This gear turns the drive of a small robot vacuum through a right angle and passes it on. It spins on a fixed steel pin of 2 mm, between two bosses. Heights are from the lower boss's face; the upper boss's face is at 7.25 mm.

- Input: an acetal pinion on the motor, 10 teeth, module 0.5, 20°, profile shift +0.3. Its axis is horizontal, at 7.7 mm, and crosses the pin's axis. Its teeth lie 6.8 to 10.8 mm from the pin's axis, and its hub, 3.9 mm across, reaches in to 2.7 mm from that axis. Ratio 3.2.
- Output: an acetal wheel of 36 teeth, module 0.5, shift -0.3, on a parallel axis 11.5 mm away. Its teeth lie from 0.4 to 2.8 mm up. Ratio 3.6.
- On that second axis a boss 4.4 mm across comes down from above.

The motor runs at 10,500 rpm, and gives 0.7 mN·m or 3.7 blocked. The gears are greased. 100,000 a year.

The ratios fix the counts: 32 teeth on the face for the motor, and 10 below for the next wheel, with a shift of +0.3 to match its -0.3. I mould both as one piece in PA6, because both partners are acetal and unlike plastics wear less together.

The face teeth run only from 7.8 to 8.8 mm radius. Inside 7.5 mm the pinion would have to roll within its own base circle. At 8.8 mm the tips have already thinned to about 0.2 mm. The disc is 17.9 mm across, so it also passes the neighbouring boss.

The pinion pushes the gear down on the lower boss, and there the teeth are at full depth. Mesh therefore doesn't depend on the 0.15 mm of end play. The lower teeth are 3.2 mm tall and cover the wheel's whole face. With the motor blocked they carry 3.7 x 3.2/2.5 = 4.7 N. The bore is 2.1 mm, close enough to keep the mesh true.

CAD program (CadQuery, mm):

```python
"""Crown gear."""

import math
import cadquery as cq

DRAFT = 1
LEAD_IN = 0.3
SNUG = 0.1  # the bore is this much larger than the pin, to keep the mesh true
SHAFT_D = 2  # motor shafts and gear pins
MODULE, PRESSURE_ANGLE, SHIFT, BACKLASH = 0.5, 20, 0.3, 0.04  # backlash comes off each lower tooth, and off each flank of a face tooth
PINION_TEETH = 10
CROWN_TEETH = 32
CROWN_IN, CROWN_OUT = 7.8, 8.8
CROWN_H = 26.4
CROWN_DISC_H = 29.6
HUB_D = 4.2
CROWN_TOP_H = 33.5
MOTOR_H = 34.1


def slope(degrees):
    return math.tan(math.radians(degrees))


def polar(r, degrees):
    return r * math.cos(math.radians(degrees)), r * math.sin(math.radians(degrees))


def turned(*profile):
    """A revolve about z through (radius, height) corners."""
    return cq.Workplane("XZ").polyline(profile).close().revolve(360, (0, 0, 0), (0, 1, 0))


def both_ways(half):
    return [*half, *[(-x, z) for x, z in reversed(half)]]


def gear_outline(teeth, shift=0.0, phase=0.0):
    """Involute teeth; one points along x when phase is 0."""
    involute = lambda a: math.tan(a) - a
    angle, pitch = math.radians(PRESSURE_ANGLE), MODULE * teeth / 2
    base, root, tip = pitch * math.cos(angle), pitch + MODULE * (shift - 1.25), pitch + MODULE * (shift + 1)
    thick = MODULE * (math.pi / 2 + 2 * shift * math.tan(angle)) - BACKLASH
    half = lambda r: math.degrees(thick / 2 / pitch + involute(angle) - involute(math.acos(min(base / r, 1))))
    mid = (base + tip) / 2
    outline = cq.Workplane("XY")
    for k in range(teeth):
        middle = phase + 360 * k / teeth
        foot = polar(root, middle - half(root))
        outline = outline.lineTo(*foot) if k else outline.moveTo(*foot)
        outline = (
            outline.lineTo(*polar(base, middle - half(base)))
            .threePointArc(polar(mid, middle - half(mid)), polar(tip, middle - half(tip)))
            .lineTo(*polar(tip, middle + half(tip)))
            .threePointArc(polar(mid, middle + half(mid)), polar(base, middle + half(base)))
            .lineTo(*polar(root, middle + half(root)))
        )
    return outline.close()


HALF_PITCH = 180 / PINION_TEETH


def crown_tooth(r, axis):
    """The section of a crown tooth at radius r: the rack that rolls there on the motor's pinion."""
    involute = lambda a: math.tan(a) - a
    angle, pitch, rolling = math.radians(PRESSURE_ANGLE), MODULE * PINION_TEETH / 2, r * PINION_TEETH / CROWN_TEETH
    flank = math.acos(pitch * math.cos(angle) / rolling)
    gap = 2 * rolling * (MODULE * (math.pi / 2 + 2 * SHIFT * math.tan(angle)) / 2 / pitch + involute(angle) - involute(flank))
    half = lambda depth: (2 * math.pi * r / CROWN_TEETH - gap) / 2 - BACKLASH + (depth - rolling) * math.tan(flank)
    tip, root = pitch + MODULE * (SHIFT - 0.95), pitch + MODULE * (SHIFT + 1.25)
    corners = both_ways([(half(root), axis - root), (half(tip), axis - tip)])
    return cq.Wire.makePolygon([cq.Vector(r, y, z) for y, z in corners], close=True)


axis, disc, top = MOTOR_H - CROWN_H, CROWN_DISC_H - CROWN_H, CROWN_TOP_H - CROWN_H
crown_root = axis - MODULE * (PINION_TEETH / 2 + SHIFT + 1.25)
bore_r = (SHAFT_D + SNUG) / 2

tooth = cq.Solid.makeLoft([crown_tooth(CROWN_IN, axis), crown_tooth(CROWN_OUT, axis)], True)
teeth = cq.Workplane("XY").polarArray(0, 0, 360, CROWN_TEETH).eachpoint(lambda loc: tooth.moved(loc))

pinion = gear_outline(PINION_TEETH, SHIFT, HALF_PITCH).extrude(disc)
crown = cq.Workplane("XY", origin=(0, 0, disc)).circle(CROWN_OUT + 0.15).extrude(crown_root - disc)
hub = turned((0, disc), (HUB_D / 2, disc), (HUB_D / 2 - (top - disc) * slope(DRAFT), top), (0, top))
bore = turned((0, 0), (bore_r + LEAD_IN, 0), (bore_r, LEAD_IN), (bore_r, top), (0, top))

result = pinion.union(crown).union(teeth).union(hub).cut(bore)
```
